A pallet tester presses a 60 mm wheel onto each deck board with a swinging lever, and two of these cheeks form the lever's sides. From the pivot, where a 44.45 mm hub passes through, the wheel's 12 mm pin lies 120 mm out and level, and an air cylinder's 16 mm pin lies 95 mm out and 53 mm up; the lever swings down 43.5 degrees and meets the deck at about 22, where only the wheel may touch. The cylinder pushes with up to 1,178 N, shared by both cheeks, among dust and splinters; at ten per machine, 120 cheeks are needed yearly.

The force enters at one pin and leaves at the next, only 25 mm further out, so the metal belongs around those two holes and the arm to the hub can be slim. Each cheek takes 589 N. On the 12 mm pin in 6.35 mm plate that is 589 / (12 x 6.35) = 8 MPa.

About 14 mm of plate remains above the upper hole. Below the wheel's pin the edge stays within 24 mm, so the wheel's 30 mm radius stands about 6 mm proud when it rolls on a board.

The curved outline costs nothing extra with a laser, in S235 that welds well. The hub hole is 0.4 mm larger than the hub, so the cheek slides on for welding, and a 6.8 mm rim surrounds it. The pin holes are reamed after welding, which lines up both cheeks.

CAD program (CadQuery, mm):

```python
"""Lever cheek."""

import cadquery as cq

T6 = 6.35
WHEEL_AT = (-120, 0)
EYE_AT = (-95, 53)
LEVER_HUB_D = 44.45

boss = LEVER_HUB_D / 2 + 7
cheek = (
    cq.Workplane("XY")
    .moveTo(0, boss)
    .threePointArc((boss, 0), (0, -boss))
    .threePointArc((-60, -30), (-122, -24))  # belly
    .threePointArc((-146, -8), (-148, 20))  # nose
    .lineTo(-112, 66)
    .threePointArc((-95, 75), (-77, 65))
    .threePointArc((-44, 37), (0, boss))  # hollow back
    .close()
    .moveTo(0, 0)
    .circle(LEVER_HUB_D / 2 + 0.2)
    .moveTo(*WHEEL_AT)
    .circle(12 / 2)
    .moveTo(*EYE_AT)
    .circle(16 / 2)
    .extrude(T6)
)

result = cheek
```
